A lobby robot's head nods on this axle. Sizes are in mm along it from the middle, positive to the left. It turns in two bearings of 8 mm bore, whose outer faces are at ±31.1. Between them the head's carrier, 40 wide with an 8.03 mm bore, is fixed by two M4 set screws at ±5. On the left comes the drive's coupling, a 12 mm spigot from 35.5 to 44.5; an 8 mm long tolerance ring for a 13.5 mm bore sits on it and slips at 1.5 N m. On the right an encoder reads a 6 x 2.5 mm magnet on the axle's end, and leaves room as far as -38.2. The axle goes in from the left and must not drift sideways. The head may be pulled down with 100 N. 300 a year, indoors.

One turned piece of 303 stainless does the work of axle and clutch housing. The shank is 8 mm, to suit the bearings. With 100 N in the middle it bends with 1.4 N m, about 30 MPa, and 1.5 N m of torque adds 15 MPa of shear, so strength isn't the issue.

The left end grows to an 18 mm head with a cup reamed to 13.5 mm for the tolerance ring. A small 10.5 mm collar behind the head touches only the bearing's inner ring. At the other end a 6 mm groove takes a clip, and at most 0.1 mm of play is left between clip and collar. The pin ends at -34.6, so the magnet fits in the room that the encoder leaves.

A flat, 30 mm long and 3.3 mm from the axis, is milled in the middle for the set screws. It fixes the head's angle, and burrs from the screws can't jam the pin in the bore.

The part in build123d (millimetres):

```python
"""Nod pin. Its cup takes the tolerance ring and the coupling; the head's carrier is set on its flat."""

import math
from collections import namedtuple
from build123d import *

CHAMFER, LEAD_IN = 0.5, 0.3  # on shafts, in bores
F688 = (8, 16, 5, 18, 1.1)
EAR_X = (21, 30)
YOKE_END = 53
SLIP_RING = (13.5, 12, 8)  # a tolerance ring as fitted: bore, shaft, width
CARRIER_W = 40


def tan(a):
    return math.tan(math.radians(a))


DOWN = (0, 0, -1)
Bore = namedtuple("Bore", "at along d depth tap tap_depth ream sink", defaults=(0, 0, 0, 0))


def reamed(points, along, d, depth):
    return [Bore(tuple(p), tuple(along), round(d - (0.5 if d > 20 else 0.2 if d > 5 else 0.1), 1), depth, ream=d, sink=d + 2 * LEAD_IN) for p in points]


def drill(holes):
    """Cuts holes into the part being built."""
    tools = []
    for h in holes:
        r, wide, cone = h.d / 2, (h.tap or h.ream or h.d) / 2, h.d / 2 / tan(59)
        step = -h.tap_depth if h.tap else 1 - h.depth if h.ream else -h.depth
        mouth = [(h.sink / 2 + 1, 1), (wide, wide - h.sink / 2)] if h.sink else [(wide, 0.2)]
        outline = [(0, mouth[0][1]), *mouth, (wide, step), *([(r, step), (r, -h.depth)] if wide > r else []), (0, -h.depth - cone)]
        tools.append(Plane(h.at, z_dir=-Vector(h.along)) * Solid.revolve(Face(Wire.make_polygon([(x, 0, z) for x, z in outline])), 360, Axis.Z))
    add(tools, mode=Mode.SUBTRACT)


def stepped(z, steps, edge=CHAMFER):
    """The outline (r, z) of a turned piece from (diameter, length) steps, its outer corners chamfered."""
    points, grooves = [], [k for k in range(1, len(steps) - 1) if steps[k][0] < min(steps[k - 1][0], steps[k + 1][0])]
    for k, (d, length) in enumerate(steps):
        before, after = (d if i in grooves else steps[i][0] if 0 <= i < len(steps) else 0 for i in (k - 1, k + 1))
        c0, c1 = (min(edge, (d - other) / 4, length / 3) if d - other > 1 else 0 for other in (before, after))
        points += [(d / 2 - c0, z), (d / 2, z + c0)] if c0 else [(d / 2, z)]
        z += length
        points += [(d / 2, z - c1), (d / 2 - c1, z)] if c1 else [(d / 2, z)]
    return points


def half_section(outline, bore=0):
    """The face that is revolved to a turned piece; a bore has a lead-in at each end."""
    z0, z1, r, c = outline[0][1], outline[-1][1], bore / 2, LEAD_IN
    with BuildSketch(Plane.XZ) as section:
        Polygon(*outline, *([(r + c, z1), (r, z1 - c), (r, z0 + c), (r + c, z0)] if bore else [(0, z1), (0, z0)]), align=None)
    return section.sketch


NOD_FACE = EAR_X[1] + F688[4]  # the outer faces of the two bearings
NOD_HEAD_END = YOKE_END - 9
NOD_FLAT = 3.3
NOD_PIN = stepped(-NOD_FACE - 3.5, [(F688[0], 2.7), (6, 0.75), (F688[0], 2 * NOD_FACE + 0.05), (10.5, 1), (18, NOD_HEAD_END - NOD_FACE - 1)], 0.4)  # groove for DIN 6799 6
NOD_PIN_HOLES = reamed([(0, 0, NOD_HEAD_END)], DOWN, SLIP_RING[0], SLIP_RING[2] + 1.5)

with BuildPart() as pin:
    revolve(half_section(NOD_PIN), Axis.Z)
    with Locations((0, NOD_FLAT + 1, 0)):
        Box(10, 2, CARRIER_W - 10, mode=Mode.SUBTRACT)
    drill(NOD_PIN_HOLES)

result = pin.part
```
